A steel strip, 10 wide and 3 thick, lies over a queue of hanging screws so that their 2.4 high heads can't climb out of the rails, and this part holds it from one side. With y = 0 on the queue's middle and z = 0 on the rails' top, the strip's underside belongs at z 3.3; it has one M3 thread at y 0, and one end lies 0.5 from a fixed cover along the queue. x runs along the queue toward that cover, with 0 at the rail's end; the strip reaches from x -52 to 7. Up to x -11 the screws still hang in the bowl's outlet, whose top lies at z 0.4 and swings up and down by 0.1. The part stands on the rail's flat top, which is free from y -27 to -5 and from x -21 to 0, with an M5 thread at x -15 and y -19, in line with the strip's. Each week it comes off with its strip, so that the bowl can be lifted out, and must go back without adjustment; a person may lean on its free end, y 5, with 150 N. Dry hall, 200 a year.

Weekly removal asks for one bolt and no setting, so the strip's height is built into the part. A rebate 6.3 above the foot takes the 3 mm strip and leaves its underside at 3.3, which is 0.9 over the heads in the rails and 0.5 over those in the bowl's outlet, enough for its swing of 0.1. The rebate's shoulder lies along the strip's edge, so a single M3 screw can't let it turn.

That screw's seat is at 17.3. An M3 x 14 then ends exactly at 3.3, flush with the strip; a longer one would catch the heads.

The M5 bolt has a 5.5 hole. Its play of 0.25 is less than the 0.5 to the cover, but the part can also turn on the bolt. The strip's corner at the cover lies 24 to the side of the bolt, so a turn of 0.6° takes up the rest and the strip touches. That does no harm: the cover stops the turn at 1.8° at most, and the strip's far end, 37 along from the bolt, is then 1.2 aside. The strip is 4.4 wider than a head, 2.2 on each side, so it still covers them all. The other way it may turn by 3°, which is plain to see, so squaring it by eye is enough, without a dowel.

Leaning on the free end tips the part over the foot's edge and loads the bolt with 150 x 10 / 14 = 107 N, which is little. I mill it from C45, 12 wide and 19 high, because steel stands the weekly tightening under a bare bolt head.

The model, in CadQuery:

```python
"""Keeper bridge."""

import cadquery as cq

CLEAR = {3: 3.4, 4: 4.5, 5: 5.5, 6: 6.6, 8: 9, 10: 11, 12: 13.5}
CAP_HEAD = {3: 5.5, 4: 7, 5: 8.5, 6: 10, 8: 13}
BRIDGE_X, BRIDGE_Y, BRIDGE_H, KEEPER_Z, KEEPER_W = (-21, -9), (-27, 5), 19, (3.3, 6.3), 10
BRIDGE_BOLT, KEEPER_SCREW = (sum(BRIDGE_X) / 2, -19), (sum(BRIDGE_X) / 2, 0, KEEPER_Z[0] + 14)

(y0, y1), foot = BRIDGE_Y, -KEEPER_W / 2
bridge = (
    cq.Workplane("YZ", origin=(BRIDGE_X[0], 0, 0))
    .polyline([(y0, 0), (foot, 0), (foot, KEEPER_Z[1]), (y1, KEEPER_Z[1]), (y1, BRIDGE_H), (y0, BRIDGE_H)])
    .close()
    .extrude(BRIDGE_X[1] - BRIDGE_X[0])
    .copyWorkplane(cq.Workplane("XY", origin=(0, 0, BRIDGE_H)))
    .pushPoints([BRIDGE_BOLT])
    .hole(CLEAR[5])
    .pushPoints([KEEPER_SCREW[:2]])
    .cboreHole(CLEAR[3], CAP_HEAD[3] + 1, BRIDGE_H - KEEPER_SCREW[2])
)

result = bridge
```
